Carrier for one cold plate on a server module. Datum: module centre on the board, y rearward, mm.
- Presses on the plate's flange, 78 x 64, top at z 8.5, centred (-1, 33), M3 clearance holes ±34, ±21 from there. The plate's 55 mm square body and 14.4 mm wide port blocks, 64 mm overall, rise through it.
- Springs bear on it at z 12.2: 9.6 mm, up to 98 N, at (±59, 64.5), (±59, 1.5); 8 mm, up to 35 N, at (0, 95). Shanks: 4.5 mm.
- Cools 12.5 W packages through soft pads 1.5 thick, squeezed to 1.2: 16 x 28, 1.2 high, at (±51, 33); 28 x 16, 3 high, at (±20, 77).
- Cover: foot at z 14, M3 screws at (-64.1, 31), (-51, 77), (53.5, 78), rib at y 2.5; 200 N.
- Supports 9 mm hoses, axes z 19.5, x 26.5 and 40.5, near y 97, where the cover's arches clamp them.
- Locating pin: 3 mm, (-40, 94).
- In front, 1.2 mm away: the second plate's carrier, which floats 0.6 mm up and down under the cover. The seam's middle runs at y -5.5, and steps to y 0 between x ±42.
- Catches drips round the plate.
- Yearly: 10,000.

This part is beam, heat path and drip tray at once. Die-cast A380 does all three at low mass; the plate seat, pedestals and holes are then machined, and the part is nickel plated.

- The deck is 3 mm thick. Pedestals reach down to 2.4 mm above the board at the memory and 4.2 mm at the regulators, which leaves the pads 1.2 mm. They are cored from above to keep the walls even.
- The tray is 93 x 78.5 mm and 1.4 mm deep. Screw holes open above its floor, so water can't run out through them.
- Spring seats sunk 1.2 mm keep the coils centred; 4.9 mm holes guide the shanks.
- Feet stop 0.5 mm above the board and limit tipping when the first screw goes in.
- Rests 0.6 mm proud of the deck meet the cover's foot. Two saddles and a cradle support the hoses.
- The 3.1 mm locating hole is countersunk from below to find its pin.

The model, in FreeCAD:

```python
"""Rear spreader: the carrier. The frame is its cover, the front spreader the second plate's carrier."""

import math
import FreeCAD as App
import Part
from FreeCAD import Vector

CHIP_T, FILM_T = 2.3, 0.2
BASE_T, LID_T = 2, 9.5
BASE_Z = CHIP_T + FILM_T
LID_Z = BASE_Z + BASE_T
FLOOR = LID_Z + LID_T  # top of the lids, foot of the frame
HOSE_Z = 19.5
FLOAT = 0.6  # the front spreader rises, sinks and tilts this far under the frame, so that each plate settles on its own chip
TOP = FLOOR - FLOAT  # of both spreaders
WIDTH, LENGTH, CORNER = 141, 202, 5
DRAFT = 3
ROOT_R = 0.6
X, Y = WIDTH / 2, LENGTH / 2
RIB_W = 3
CROSS_RIB = [(-33, 2.5), (33, 2.5)]  # the frame's rib stands here, so that a hand on the frame doesn't load the hose joints
POCKET_X = 64.1
FRAME_SCREWS = [(-POCKET_X, 31), (-51, 77), (53.5, 78)]  # they clamp the frame on the rear spreader
CORNER_SCREWS = FRAME_SCREWS[1:]
M3 = 3
PLATE_Y = 33
LOAD_SCREWS = [(-59, 64.5), (59, 1.5), (-59, 1.5), (59, 64.5), (0, 95)]
SPRING_D = 9.6
END_SPRING_D = 8
SPRING_SINK, SPRING_PLAY = 1.2, 0.8  # each spring stands in a cast seat in its spreader
SPRING_Z = TOP - SPRING_SINK
SPREADER_T, SEAM_Y, SEAM_W = 3, -5.5, 1.2
SEAM = [(-X, SEAM_Y), (-47.5, SEAM_Y), (-42, 0), (42, 0), (47.5, SEAM_Y), (X, SEAM_Y)]  # it steps back to pass between the plates
NOTCH_Y, NOTCH_L, NOTCH_W = 68.5, 6, 31  # centred on both side edges
UNDER = TOP - SPREADER_T
TRAY_W, TRAY_FROM, TRAY_TO, TRAY_DEPTH, TRAY_WALL, TRAY_R = 93, 9, 87.5, 1.4, 2.3, 2  # the drip tray under the plate's joints
SEAT_Z, SEAT_R = 8.5, 10  # the plate's flange is screwed on here in thermal adhesive, which also seals the tray
GUIDE_D, SCREW_BOSS_D = 4.9, 9  # all holes open above the tray's floor
MEMORY_T, REGULATOR_T = 1.2, 3  # heights on the module
PAD_L = 28
PAD_W = 16
PAD_GAP = 1.2
MEMORY = [(s * 51, PLATE_Y, 90, MEMORY_T) for s in (-1, 1)]  # x, y, turn, height
REGULATORS = [(s * 20, 77, 0, REGULATOR_T) for s in (-1, 1)]
PADS = MEMORY + REGULATORS
PEDESTAL_L, PEDESTAL_W, PEDESTAL_R = PAD_L + 3, PAD_W + 3, 3  # cored from above; they reach down to the pads
STOP_D, STOP_GAP = 5, 0.5  # feet just clear of the board, which keep the first screw from tipping the plate
STOPS = [(s * 61.5, y) for s in (-1, 1) for y in (74, 11)]
LOCATING_X, LOCATING_Y, LOCATING_D, FUNNEL = -40, 94, 3.1, 1.4  # a hole for the module's pin of 3
LID_PLAY, BLOCK_ROOM = 0.5, 71
SADDLE_W, SADDLE_L, SADDLE_Y, SADDLE_BITE = 6, 6, 97, 0.7  # they press the hoses into the frame's arches
CRADLE_W, CRADLE_T, CRADLE_Y, CRADLE_Z = 26, 3, 90, 18  # it lays the hoses in line with the arches
PLATE_X = -1  # midway between the noses of the port blocks
LID_W = 55
LID_R = 3
FLANGE_L = 78
FLANGE_W = 64
FLANGE_SCREWS = [(s * 34, t * 21) for s in (-1, 1) for t in (-1, 1)]
PLATE_SCREWS = [(PLATE_X + u, PLATE_Y + v) for u, v in FLANGE_SCREWS]
BLOCK_W = 14.4
HOSE_D = 9
EXIT_X = (26.5, 40.5)
SLOPE = math.tan(math.radians(DRAFT))
UP = Vector(0, 0, 1)


def rounded_rect(center, length, width, radius):
    x, y, z = center
    u, v = length / 2 - radius, width / 2 - radius
    arcs = [
        Part.makeCircle(radius, Vector(x + s * u, y + t * v, z), UP, angle, angle + 90)
        for s, t, angle in ((1, 1, 0), (-1, 1, 90), (-1, -1, 180), (1, -1, 270))
    ]
    edges = []
    for arc, following in zip(arcs, arcs[1:] + arcs[:1]):
        edges += [arc, Part.makeLine(arc.Vertexes[-1].Point, following.Vertexes[0].Point)]
    return Part.Wire(edges)


def drafted_block(center, length, width, radius, height, taper=DRAFT, turn=0):
    """A rounded block that narrows away from its center plane; a negative height goes down."""
    x, y, z = center
    shrink = abs(height) * math.tan(math.radians(taper))
    start = rounded_rect(center, length, width, radius)
    end = rounded_rect((x, y, z + height), length - 2 * shrink, width - 2 * shrink, radius - shrink)
    return Part.makeLoft([start, end], True, True).rotated(Vector(x, y, z), UP, turn)


def slot(x_from, x_to, y, z, width, height):
    """A bar along x with round ends about x_from and x_to."""
    r = width / 2
    outline = Part.Wire([
        Part.makeLine(Vector(x_from, y - r, z), Vector(x_to, y - r, z)),
        Part.makeCircle(r, Vector(x_to, y, z), UP, -90, 90),
        Part.makeLine(Vector(x_to, y + r, z), Vector(x_from, y + r, z)),
        Part.makeCircle(r, Vector(x_from, y, z), UP, 90, 270),
    ])
    return Part.Face(outline).extrude(Vector(0, 0, height))


def inset(points, distance):
    """A counterclockwise outline moved inwards, with sharp corners."""
    moved = []
    for a, b, c in zip(points[-1:] + points[:-1], points, points[1:] + points[:1]):
        u, v = (b - a).normalize(), (c - b).normalize()
        moved.append(b + UP.cross(u + v) * (distance / (1 + u.dot(v))))
    return moved


def round_bottom(solid, radius):
    bottom = min(solid.Faces, key=lambda f: f.CenterOfMass.z)
    return solid.makeFillet(radius, bottom.Edges)


def tray_plan(z, wall=0.0):
    return rounded_rect(
        (0, (TRAY_FROM + TRAY_TO) / 2, z),
        TRAY_W + 2 * wall,
        TRAY_TO - TRAY_FROM + 2 * wall,
        TRAY_R + wall,
    )


def spreader_outside():
    """The casting before it is hollowed from above."""
    notch_x = X - NOTCH_L / 2
    notch_from, notch_to = NOTCH_Y - NOTCH_W / 2, NOTCH_Y + NOTCH_W / 2
    right = [
        (X, notch_from),
        (notch_x, notch_from),
        (notch_x, notch_to),
        (X, notch_to),
        (X, Y - CORNER),
        (X - CORNER, Y),
    ]
    outline = [(x, y + SEAM_W / 2) for x, y in SEAM] + right + [(-x, y) for x, y in reversed(right)]
    rim = [Vector(x, y, TOP) for x, y in outline]
    foot = [p - UP * SPREADER_T for p in inset(rim, SPREADER_T * SLOPE)]
    body = Part.makeLoft([Part.makePolygon(points + points[:1]) for points in (rim, foot)], True, True)

    for x, y, turn, height in PADS:
        body = body.fuse(
            drafted_block(
                (x, y, UNDER), PEDESTAL_L, PEDESTAL_W, PEDESTAL_R, height + PAD_GAP - UNDER, turn=turn
            )
        )
    stop_h = UNDER - STOP_GAP
    for x, y in STOPS:
        body = body.fuse(
            Part.makeCone(STOP_D / 2, STOP_D / 2 - stop_h * SLOPE, stop_h, Vector(x, y, UNDER), -UP)
        )
    body = body.removeSplitter()
    underside = next(f for f in body.Faces if abs(f.CenterOfMass.z - UNDER) < 0.1)
    rim_wire = underside.OuterWire
    roots = [edge for wire in underside.Wires if not wire.isSame(rim_wire) for edge in wire.Edges]
    body = body.makeFillet(ROOT_R, roots)

    # the tray's belly and the screw bosses
    belly = Part.Face(tray_plan(UNDER, TRAY_WALL)).extrude(Vector(0, 0, -TRAY_DEPTH))
    for x, y in CORNER_SCREWS:  # webs tie the corner bosses to the belly
        belly = belly.fuse(slot(min(x, 0), max(x, 0), y, UNDER, SCREW_BOSS_D, -TRAY_DEPTH))
    belly = belly.removeSplitter()
    x, y = FRAME_SCREWS[0]
    boss = Part.makeCylinder(SCREW_BOSS_D / 2, TRAY_DEPTH, Vector(x, y, UNDER - TRAY_DEPTH))
    body = body.fuse(belly).fuse(boss).removeSplitter()
    body = body.fuse(
        drafted_block((PLATE_X, PLATE_Y, UNDER), FLANGE_L, FLANGE_W, SEAT_R, SEAT_Z - UNDER)
    ).removeSplitter()

    # the frame's rests
    (rib_from, rib_y), (rib_to, _) = CROSS_RIB
    body = body.fuse(slot(rib_from, rib_to, rib_y, TOP, RIB_W, FLOAT))
    for x, y in FRAME_SCREWS:
        body = body.fuse(Part.makeCylinder(SCREW_BOSS_D / 2, FLOAT, Vector(x, y, TOP)))
    for x in EXIT_X:
        body = body.fuse(
            drafted_block(
                (x, SADDLE_Y, TOP), SADDLE_W, SADDLE_L, 1, HOSE_Z - HOSE_D / 2 + SADDLE_BITE - TOP
            )
        )
    cradle = drafted_block((sum(EXIT_X) / 2, CRADLE_Y, TOP), CRADLE_W, CRADLE_T, 1, CRADLE_Z - TOP)
    for x in EXIT_X:
        cradle = cradle.cut(
            Part.makeCylinder(
                HOSE_D / 2, 2 * CRADLE_T, Vector(x, CRADLE_Y - CRADLE_T, HOSE_Z), Vector(0, 1, 0)
            )
        )
    return body.fuse(cradle).removeSplitter()


def spreader_hollow():
    """What the upper die sinks into it: the tray, less the bosses of the plate screws, the cups, the spring seats and the window."""
    tray_floor = TOP - TRAY_DEPTH
    hollow = Part.makeLoft([tray_plan(TOP), tray_plan(tray_floor, -TRAY_DEPTH * SLOPE)], True, True)
    hollow = round_bottom(hollow, ROOT_R)
    for x, y in PLATE_SCREWS:
        hollow = hollow.cut(
            Part.makeCone(
                SCREW_BOSS_D / 2 + TRAY_DEPTH * SLOPE, SCREW_BOSS_D / 2, TRAY_DEPTH, Vector(x, y, tray_floor)
            )
        )
    for x, y, turn, height in PADS:
        cup = drafted_block(
            (x, y, TOP),
            PEDESTAL_L - 2 * SPREADER_T,
            PEDESTAL_W - 2 * SPREADER_T,
            TRAY_R,
            height + PAD_GAP + SPREADER_T - TOP,
            turn=turn,
        )
        hollow = hollow.fuse(round_bottom(cup, 1))
    for x, y in LOAD_SCREWS:
        d = (SPRING_D if x else END_SPRING_D) + SPRING_PLAY
        seat = Part.makeCone(d / 2, d / 2 + SPRING_SINK * SLOPE, SPRING_SINK, Vector(x, y, SPRING_Z))
        hollow = hollow.fuse(round_bottom(seat, ROOT_R))
    for length, width, radius in (
        (LID_W + 2 * LID_PLAY, LID_W + 2 * LID_PLAY, LID_R),
        (BLOCK_ROOM, BLOCK_W + 2 * LID_PLAY, 1),
    ):
        hollow = hollow.fuse(
            drafted_block((PLATE_X, PLATE_Y, SEAT_Z), length, width, radius, TOP - SEAT_Z, taper=-DRAFT)
        )
    return hollow.removeSplitter()


spreader = spreader_outside().cut(spreader_hollow())
for places, d in (LOAD_SCREWS, GUIDE_D), (FRAME_SCREWS + PLATE_SCREWS, M3):
    for x, y in places:
        spreader = spreader.cut(Part.makeCylinder(d / 2, FLOOR - SEAT_Z, Vector(x, y, SEAT_Z)))
locating = Vector(LOCATING_X, LOCATING_Y, UNDER)
spreader = spreader.cut(Part.makeCylinder(LOCATING_D / 2, SPREADER_T, locating))
spreader = spreader.cut(Part.makeCone(LOCATING_D / 2 + FUNNEL, LOCATING_D / 2, FUNNEL, locating))

result = spreader.removeSplitter()
Part.show(result)
```
